- Takes air across a spring's room from a fixed inlet to a moving piston. One per drain grab, 300 a year.
- Datum: floor of the spring's pocket, z = 0, piston side positive.
- Fixed end: recess 8 mm across and 1 mm deep; behind it an O-ring 4 x 1.5 in a 6.6 mm seat to z = -3; then a 4.4 mm hole that ends at z = -4.5. A washer with a 5.3 mm bore covers the recess.
- Moving end: a hub with a 4.4 mm bore and the same size of O-ring, centred at z = 12.2, moving back to z = 4.9. A stud inside the hub comes back to z = 14.7.
- The piston can tilt slightly under an uneven load; the tube mustn't resist that or be dragged out.
- 8 bar, 12 on test. Greased seals, damp air.

The tube must seal at both ends yet guide nothing, so it floats in its two O-rings. It is turned from stainless 316, with a fine finish where the ring slides.

It runs from z = -4 to z = 14, 18 mm in all. That keeps the moving ring on the full 4 mm diameter with the piston forward, and leaves 0.7 mm to the stud with it back. A 7.4 x 0.8 mm collar lies in the 1 mm recess under the washer. It has 0.2 mm of end play, so the sliding ring can't carry the tube away, and room at the sides to let it tilt.

Both ends have the same diameter, so the air's push on them cancels out; only the rear O-ring presses the collar against the washer, with about 13 N at 6 bar. The 2.4 mm bore passes 4.5 mm² and leaves a wall of 0.8 mm. Each end tapers by 0.4 mm a side over 1.1 mm, to enter its ring without cutting it.

CAD program (CadQuery, mm):

```python
"""Feed tube. The floor of the spring's pocket, z = 0 in the brief, lies at z = -43 here; z grows toward the piston in both."""

import cadquery as cq

BORE_LEAD_L, BORE_LEAD_R = 1.1, 0.4  # 20 degrees, for the O-rings
POCKET_END = -43
TUBE_D, TUBE_BORE, TUBE_TIP, TUBE_END = 4, 2.4, -29, -47
TUBE_COLLAR_D = 7.4
TUBE_COLLAR_T = 0.8
TUBE_RECESS_DEPTH = 1
TUBE_COLLAR_Z = POCKET_END - (TUBE_RECESS_DEPTH + TUBE_COLLAR_T) / 2


def half_section(points):
    """The half section of a turned piece, from points (diameter, z)."""
    return cq.Workplane("XZ").polyline([(d / 2, z) for d, z in points]).close()


nose_d, collar_front = TUBE_D - 2 * BORE_LEAD_R, TUBE_COLLAR_Z + TUBE_COLLAR_T
tube = half_section([(TUBE_BORE, TUBE_END), (nose_d, TUBE_END), (TUBE_D, TUBE_END + BORE_LEAD_L), (TUBE_D, TUBE_COLLAR_Z), (TUBE_COLLAR_D, TUBE_COLLAR_Z),
                     (TUBE_COLLAR_D, collar_front), (TUBE_D, collar_front), (TUBE_D, TUBE_TIP - BORE_LEAD_L), (nose_d, TUBE_TIP), (TUBE_BORE, TUBE_TIP)]).revolve(360, (0, 0), (0, 1))

result = tube
```
